The box-shaped head of a toy rover is closed by one of these on each side. It is the only thing that joins the head's face, roof and floor, and a child presses it on without glue. Datum: lower front corner of the head's side view; y rearward, z up.

All three boards are 2.5 thick and have one tab a side, 9.5 long, standing out 2.5:

- Face: front surface at y = 2, tab centred at z = 9.8.
- Roof: underside at z = 19.5, from y = 0.3 to 21.8, tab centred at y = 10.7.
- Floor: underside at z = 1.5, from y = 4.5 to 32, tab centred at y = 18.3.

The back of the head stays open, so that fingers can reach a key inside. Nothing limits the outline outside the boards except looks. The load is the head's own weight, about 6 g, and the push of assembly. The kits need 40,000 a year.

Three tabs that point the same way let one flat plate close the head in a single push. I cut it by laser from plywood 2.5 mm thick, so that the tabs end flush with its outer face.

The slots are 9.4 x 2.4 mm, 0.1 under the tabs both ways, and two of them lie at right angles to the third. The boards therefore cannot rack once the plate is on.

The outline is 32 x 23.5 mm. It covers the floor's full length and stands 1.5 mm above the roof. That leaves 1.55 mm of wood outside the roof and floor slots, which is thin, but the head weighs only 6 g. The child should press over the slots rather than on the corners.

Behind the roof, the upper rear corner is cut away from y = 23.2 at the top to z = 9.3 at the back. This gives the head a sloping nape and opens the way to the key. Corners are rounded to 1 mm.

The model, in FreeCAD:

```python
"""Head cheek, drawn flat. Origin: the lower front corner; x runs rearward and y up (the brief's y and z)."""

import FreeCAD as App
import Part
from FreeCAD import Vector

PLY = 2.5  # set to each batch of sheet as measured; every slot follows it
GRIP = 0.1  # a fixed slot is this much smaller than its tab; a trial joint sets the kerf for each batch
HEAD_L = 32
HEAD_H = 23.5
HEAD_R = 1
CROWN_L, NAPE_H = 23.2, 9.3
HEAD_TAB = 9.5
FACE_AT, FACE_TAB_AT = 2, 9.8
ROOF_AT = 19.5
ROOF_TAB_AT = 10.7
FLOOR_AT, FLOOR_TAB_AT = 1.5, 18.3


def slot(x, y, length, width):
    """A cutter through the sheet, centred on x, y."""
    return Part.makeBox(length, width, PLY, Vector(x - length / 2, y - width / 2, 0))


corners = [(0, 0), (HEAD_L, 0), (HEAD_L, NAPE_H), (CROWN_L, HEAD_H), (0, HEAD_H)]
outline = Part.makePolygon([Vector(x, y, 0) for x, y in corners + corners[:1]])
cheek = Part.Face(outline).extrude(Vector(0, 0, PLY))
cheek = cheek.makeFillet(HEAD_R, [e for e in cheek.Edges if e.BoundBox.ZLength > PLY / 2])

for x, y in ((ROOF_TAB_AT, ROOF_AT + PLY / 2), (FLOOR_TAB_AT, FLOOR_AT + PLY / 2)):
    cheek = cheek.cut(slot(x, y, HEAD_TAB - GRIP, PLY - GRIP))
cheek = cheek.cut(slot(FACE_AT + PLY / 2, FACE_TAB_AT, PLY - GRIP, HEAD_TAB - GRIP))

result = cheek
Part.show(result)
```
